On a dividing head, two arms mark off the holes to be counted on an index plate. This is the arm next to the plate; it also guides the other one.

Heights are from the plate's face.

- Pivot: a fixed spigot of 23.96 mm diameter.
- Hole circles: radius 47.5 to 70 mm.
- Index pin: rests against the arm's radial edge. It is 2.46 mm thick up to 1 mm high, then widens to 6 mm at 5 mm high. When parked, its tip passes over the arm at 9 mm.
- Other arm: a ring with a 47 mm bore, between heights 4 and 8 mm, which turns on this part.
- An M3 screw with a 9 mm washer, held in this part, must clamp that ring at any opening.
- A spring presses both rings down at about 52 mm diameter.
- Moved by hand at every count, in coolant.
- 600 a year.

The marking edge has to touch the thin tip of the pin, although the pin is thicker higher up. The edge is therefore only 1 mm high and slopes back at 45°. A square edge would meet the 6 mm shank and stay 1.8 mm away from the tip.

The arm is 8 mm thick, so the parked pin clears it by 1 mm. It reaches 70 mm from the axis, to the centres of the outermost holes.

Round the pivot, the ring is milled down to 4 mm, which leaves the upper half for the other arm. A 46.9 mm hub guides that arm's 47 mm bore. The hub is 7.7 mm high, 0.3 mm below the other ring, so the washer presses on the ring first. The screw hole lies 20.5 mm from the axis, where the 9 mm washer overlaps the ring by 1.5 mm.

The outline is laser cut from C45 plate, with 4 mm radii where arm and ring meet. Milling adds the steps and the bevel. The part is tumbled for the hand and blackened.

CAD program (build123d, mm):

```python
"""Lower sector arm."""

from math import cos, radians, sin
from build123d import *

EDGE = 0.5
SPIGOT_D = 24
RING_R, RING_HUB, SECTOR_H, SECTOR_L, SECTOR_W, BEVEL, BEVEL_X, SECTOR_BLEND = 32, 47, 8, 70, 10, 7.5, 38, 4
SECTOR_SCREW = (20.5, -8)
HIGH = (Align.CENTER, Align.CENTER, Align.MAX)
CUT = Mode.SUBTRACT


def polar(r, angle):
    return r * cos(radians(angle)), r * sin(radians(angle))


def rod(d, start, end, at=Location()):
    return at * Pos(0, 0, start) * Solid.make_cylinder(d / 2, end - start)


def sector_outline(side):
    """A ring and one arm, whose radial edge is the x axis."""
    with BuildSketch() as outline:
        Circle(RING_R)
        with Locations((SECTOR_L / 2, side * SECTOR_W / 2)):
            Rectangle(SECTOR_L, SECTOR_W)
        fillet(outline.vertices().filter_by(lambda v: 0 < v.X < SECTOR_L - 1), SECTOR_BLEND)
    return outline.sketch


def sector_bevel(side):
    with BuildPart() as bevel:
        with Locations((BEVEL_X, -side * EDGE, SECTOR_H)):
            Cone(0, BEVEL, BEVEL, align=HIGH)
        with BuildSketch(Plane.YZ.offset(BEVEL_X)):
            with Locations((-side * EDGE, SECTOR_H)):
                Polygon((-BEVEL, 0), (0, -BEVEL), (BEVEL, 0), align=None)
        extrude(amount=SECTOR_L)
    return bevel.part


with BuildPart() as arm:
    extrude(sector_outline(1), SECTOR_H)
    add(rod(2 * RING_R + 1, SECTOR_H / 2, SECTOR_H), mode=CUT)
    add(rod(RING_HUB - 0.1, 0, SECTOR_H - 0.3))
    add([rod(SPIGOT_D, 0, SECTOR_H), sector_bevel(1), rod(3, 0, SECTOR_H, Pos(*polar(*SECTOR_SCREW)))], mode=CUT)

result = arm.part
```
